This handle levers a power module into its bay, locks it there and ejects it. Datum: pivot axis; y back, z up, x from the middle; mm, handle raised.

- Pivots: 4 mm shoulders from x ±62 to ±64.7. A spring washer takes 0.5 of that length.
- Fixed catch pins, 2.5 diameter, pass 6.5 below the axis. Raising the handle through 90° must move the module so that they go from y 3.5 to y −3.5; lowering reverses it.
- Mating takes 150 N, with 50 N at the hand.
- Raised stop: an M3 threaded standoff, 4.2 in diameter, ending at y −11.5, x 55, z 22. A locking screw enters it.
- Lowered stop: bracket edges at y −10, z −12.1, x 61 to 64.
- Room: z up to 30.6, y forward to −33.5. A mains plug fills x −60 to −36 up to z 20.
- 20,000 a year, handled bare-handed.

The hand may give a third of the mating force, so the handle is a lever with a cam. It is stamped from 2 mm DC01, tumbled and painted black.

A notch in each arm takes the catch pin. The grip is 38 mm out and the worst cam arm is 8.4 mm, so mating takes 150 × 8.4/38 = 33 N before friction. The notch stops 2 mm short of the pivot hole. At 50 N that web sees about 40 MPa in bending.

The pivot holes are 4.4 mm, which leaves room for paint. The bar runs above the mains plug. As a flat strip it would reach about 200 MPa under 50 N at mid-span, so it has a sloping front lip and 5 mm rear lips beside the middle. The front lip is hemmed over 66 mm to keep a cut edge off the fingers.

A tab at the right rests on the standoff, with a round 3.4 mm hole at x 55, z 22 for the locking screw. The screw pulls with some 830 N at 0.5 N·m, and the hole leaves the 4.2 mm standoff 4.8 mm² to bear on, at about 175 MPa. A 4.6 x 3.8 mm slot would be easier to line up, but it would leave 0.2 mm a side, about 1.1 mm² in all, and the screw would crush that at some 750 MPa.

The part in CadQuery (millimetres):

```python
"""Handle."""

from math import atan, cos, degrees, radians, sin, tan
import cadquery as cq

T = 1                                           # of the module's other sheet parts; the handle's thickness is HANDLE_T
FIT = 0.2
CASE_Z = 39.3
CASE_W = 119.2
LID_W = CASE_W + 2 * (T + FIT)
NUT_AT = (55, 36.1)
NUT_H = 4
UPPER_W = LID_W + 2 * (T + FIT)
PIVOT_Y, PIVOT_Z = 8.5, 53.4
HANDLE_T, HANDLE_R, ARM_X = 2, 1, UPPER_W / 2 + 0.1
BAR_Z, BAR_FRONT = 29.1, -25
BAR_REAR = T - NUT_H - PIVOT_Y - HANDLE_R - HANDLE_T     # its flange lies on the retention standoff
GRIP_W, GRIP_SLOPE, GRIP_L, EDGE_L, GRIP_RELIEF = 66, 55, 4.7, 3.1, 2.5
STIFF_X, STIFF_H = 10, 5                        # lips under the bar's rear edge
LOBE_R, KNEE_Z, SWING = 8.5, 5.8, 90            # both arms land on the bracket's hems
CAM_PIN_D, CAM_PIN_Z, DRAW, NOTCH_ROOT = 2.5, 6.5, 7, 4.2
SHOULDER_D = 4
M3_CLEAR = 3.4


def bent(plane, start, corner, finish, t, r):
    """The section of a sheet whose middle line runs from start round corner to finish."""
    a, b, c = cq.Vector(*start), cq.Vector(*corner), cq.Vector(*finish)
    u, v = (b - a).normalized(), (c - b).normalized()
    m, n = cq.Vector(-u.y, u.x) * (t / 2), cq.Vector(-v.y, v.x) * (t / 2)
    reach = (r + t / 2) * tan(u.getAngle(v) / 2)
    b1, b2 = b - u * reach, b + v * reach
    p = [q.toTuple()[:2] for q in (a + m, b1 + m, b2 + n, c + n, c - n, b2 - n, b1 - m, a - m)]
    return (
        plane.moveTo(*p[0])
        .lineTo(*p[1])
        .tangentArcPoint(p[2], relative=False)
        .lineTo(*p[3])
        .lineTo(*p[4])
        .lineTo(*p[5])
        .tangentArcPoint(p[6], relative=False)
        .lineTo(*p[7])
        .close()
    )


t, r = HANDLE_T, HANDLE_R
z, face, end, screw_z = BAR_Z - t / 2, BAR_REAR + r + t, ARM_X - r - t, CASE_Z + NUT_AT[1] - PIVOT_Z
corner, slope = (BAR_FRONT - 1.2, z), (-cos(radians(GRIP_SLOPE)), -sin(radians(GRIP_SLOPE)))
flare = radians(SWING / 2) - atan(DRAW / 2 / CAM_PIN_Z)
cheek = [(depth * tan(flare) + CAM_PIN_D / 2 / cos(flare), -depth) for depth in (NOTCH_ROOT, LOBE_R + 1)]


def rear_flange(x, bottom):
    plane = cq.Workplane("YZ", origin=(x, 0, 0))
    return bent(plane, (BAR_REAR - 1, z), (face - t / 2, z), (face - t / 2, bottom), t, r).extrude(end - x)


notch = (
    cq.Workplane("YZ")
    .polyline([(-y, depth) for y, depth in cheek] + cheek[::-1])
    .close()
    .extrude(ARM_X + t)
    .rotate((0, 0, 0), (1, 0, 0), -SWING / 2)
)
arm = (
    cq.Workplane("YZ")
    .moveTo(-LOBE_R, 0)
    .threePointArc((0, -LOBE_R), (LOBE_R, 0))
    .lineTo(LOBE_R, 4)
    .lineTo(BAR_REAR, BAR_Z - 3.2)
    .lineTo(BAR_REAR, BAR_Z)
    .lineTo(BAR_FRONT, BAR_Z)
    .lineTo(BAR_FRONT, BAR_Z - 4)
    .lineTo(-LOBE_R, KNEE_Z)
    .close()
    .extrude(ARM_X + t)
    .cut(notch)
    .edges("|X")
    .filter(lambda e: e.Center().z < -1)
    .fillet(t / 2)
    .cut(cq.Workplane("YZ").circle(SHOULDER_D / 2 + 0.2).extrude(ARM_X + t))
)

handle = bent(
    cq.Workplane("XZ", origin=(0, LOBE_R, 0)), (0, z), (ARM_X + t / 2, z), (ARM_X + t / 2, -10), t, r
).extrude(LOBE_R - BAR_FRONT)
handle = handle.intersect(arm)

for length, x in ((EDGE_L, end), (GRIP_L, GRIP_W / 2)):
    tip = (corner[0] + slope[0] * length, corner[1] + slope[1] * length)
    handle = handle.union(bent(cq.Workplane("YZ"), (BAR_FRONT, z), corner, tip, t, r).extrude(x))

relief = (
    cq.Workplane("XY")
    .box(GRIP_RELIEF, 1 - BAR_FRONT, BAR_Z, centered=False)
    .translate((GRIP_W / 2, 2 * BAR_FRONT, 0))
)
handle = handle.cut(relief)

# open hem
hem = (
    cq.Workplane(cq.Plane(origin=(0, *corner), xDir=(0, *slope), normal=(1, 0, 0)))
    .moveTo(GRIP_L, -t / 2)
    .threePointArc((GRIP_L + 1.5 * t, t), (GRIP_L, 2.5 * t))
    .hLine(-2 * t)
    .vLine(-t)
    .hLine(2 * t)
    .threePointArc((GRIP_L + t / 2, t), (GRIP_L, t / 2))
    .close()
    .extrude(GRIP_W / 2)
)
handle = handle.union(hem).union(rear_flange(STIFF_X, BAR_Z - STIFF_H))
handle = handle.mirror("YZ", union=True)
handle = handle.union(rear_flange(NUT_AT[0] - 6, screw_z - 4.4))

# for the M3 retention screw, which goes in once the module is in its bay; the rim bears on the standoff
hole = cq.Workplane("XZ", origin=(NUT_AT[0], face, screw_z)).circle(M3_CLEAR / 2).extrude(t)

result = handle.cut(hole)
```
